- Presses the two legs of a copper plug-in jaw onto a busway tab, with an estimated 35 N a side. It need not carry current.
- Heights count from the top of a copper strap, 14 mm wide and 2 mm thick. The jaw is riveted under that strap; this part sits on top, on the same 4 mm rivet, and reaches down past the strap's edges.
- About 31 mm down, the outer faces of the jaw's legs stand 2.6 mm either side of the middle. A tab pushed in spreads them by 1.2 mm each, a little lower down.
- Under the strap, both pass through a moulded slot 13 mm wide, 28 mm long and 17.5 mm deep, narrowing by about 0.5 mm towards its mouth.
- The air is dry, but the strap runs warm.
- Make 12,000 a year, three for each plug.

Copper alloy thin enough to spread easily can't grip hard, so the force comes from a separate U of 301 stainless spring steel. It keeps its force on a warm strap and needs no plating. Strip of constant width, 12 x 1.2 mm, suits a small progressive die.

- **Width:** the legs stand 26 mm apart outside, 1 mm clear of each end of the slot at the top.
- **Bends:** 4.8 mm inside radius, four thicknesses. They start level with the strap's edges, so the floor lies flat on the strap.
- **Legs:** straight at first, then slanting in to meet the jaw's legs just above where they grip the tab. They are set inward after forming, so they press before a tab enters.
- **Stress:** highest beside the 4.2 mm rivet hole, 35 x 32 / (7.8 x 1.2² / 6) = 600 MPa. Hard-rolled 301 carries that; mild steel would take a set.

The grip is still to be measured.

The model, in build123d:

```python
"""Jaw spring, drawn upside down: its legs point to +z, and the top of the strap lies at z = 1.2, against the inside of the floor."""

from build123d import *

RIVET_HOLE = 4.2
JAW_WIDTH = 12
JAW_SPRING = 1.2
LOW = (Align.CENTER, Align.CENTER, Align.MIN)
X = Vector(1, 0, 0)


def strip(points, t, width, radius):
    """A strip bent along a middle line of (y, z) points, with inside radii."""
    radii = radius if isinstance(radius, list) else [radius] * (len(points) - 2)
    with BuildPart() as bent:
        with BuildLine(Plane.YZ) as middle:
            FilletPolyline(*points, radius=[r + t / 2 for r in radii])
        start, second = (Vector(0, *p) for p in points[:2])
        with BuildSketch(Plane(start, X, second - start)):
            Rectangle(width, t)
        sweep(path=middle.line)
    return bent.part


def both_sides(half):
    return [(-y, z) for y, z in reversed(half)] + half


def holes(points, d, depth, plane=Plane.XY):
    with BuildPart() as cores:
        with Locations(plane), Locations(*points):
            Cylinder(d / 2, depth, align=LOW)
    return cores.part


def cut(tool):
    add(tool, mode=Mode.SUBTRACT)


half = [(12.4, JAW_SPRING / 2), (12.4, 20), (3.1, 32.6)]
width = JAW_WIDTH
radius = 4 * JAW_SPRING
t = JAW_SPRING
rivets = [0]
hole = RIVET_HOLE

with BuildPart() as fork:
    add(strip(both_sides(half), t, width, radius))
    cut(holes([(x, 0) for x in rivets], hole, t))

result = fork.part
```
